- Hold a 2.5 mm roof plate 29 mm above the arms of a small aircraft, and clamp those arms to the deck.
- Lower end: an M3 × 14 screw comes up through 9 mm of deck and arm.
- Upper end: an M3 × 8 screw comes down through the roof plate.
- Both plates have 3.2 mm holes on the post's axis.
- Load: 70 N pull on the lower screw at full thrust, up to 450 N in a crash; 28 N down from the battery.
- The roof comes off often for repairs, so the threads must last.
- Near the top, a neighbouring part's edge is 4.3 mm from the axis.
- Keep it light. 12,000 a year, used outdoors.

At 12,000 a year, a round post with a thread in each end is a bar-lathe job. Aluminium 7075-T6 is light and gives stronger threads than softer alloys; anodising protects it outdoors.

The screws enter by 5 mm below and 5.5 mm above. Each thread is 8 mm deep and its drilled core 10 mm, so neither screw bottoms. The two drill points still leave about 7.5 mm of solid metal between them.

The ends are 6 mm across, to bear on the plates round their 3.2 mm holes, and clear the neighbour by 1.3 mm. After 5 mm they taper to a 5 mm waist, which saves mass. The lower screw's pull is taken by its 5 mm of thread: over half of a 3 mm cylinder that long, 450 N gives a shear of 19 MPa. The outer end edges have 0.3 mm chamfers.

The part in CadQuery (millimetres):

```python
"""Short standoff."""

import math
import cadquery as cq

ARM_T = 6
SPACING = 35  # clear height between bottom and top plate
POST_END_D, POST_WAIST_D = 6, 5
POST_END_L, POST_TAPER_L = 5, 2
POST_CHAMFER = 0.3
THREAD_D, THREAD_PITCH = 3, 0.5
THREAD_DEPTH, CORE_DEPTH, DRILL_POINT = 8, 10, 118
CORE_D = THREAD_D - THREAD_PITCH
SHORT_POST = SPACING - ARM_T
length = SHORT_POST

end, waist, c = POST_END_D / 2, POST_WAIST_D / 2, POST_CHAMFER
point = CORE_DEPTH + CORE_D / 2 / math.tan(math.radians(DRILL_POINT / 2))
half = [(0, point), (CORE_D / 2, CORE_DEPTH), (CORE_D / 2, THREAD_DEPTH), (THREAD_D / 2, THREAD_DEPTH), (THREAD_D / 2, 0),
        (end - c, 0), (end, c), (end, POST_END_L), (waist, POST_END_L + POST_TAPER_L)]
post = (
    cq.Workplane("XZ")
    .polyline(half + [(r, length - z) for r, z in reversed(half)])
    .close()
    .revolve(360, (0, 0, 0), (0, 1, 0))
)

result = post
```
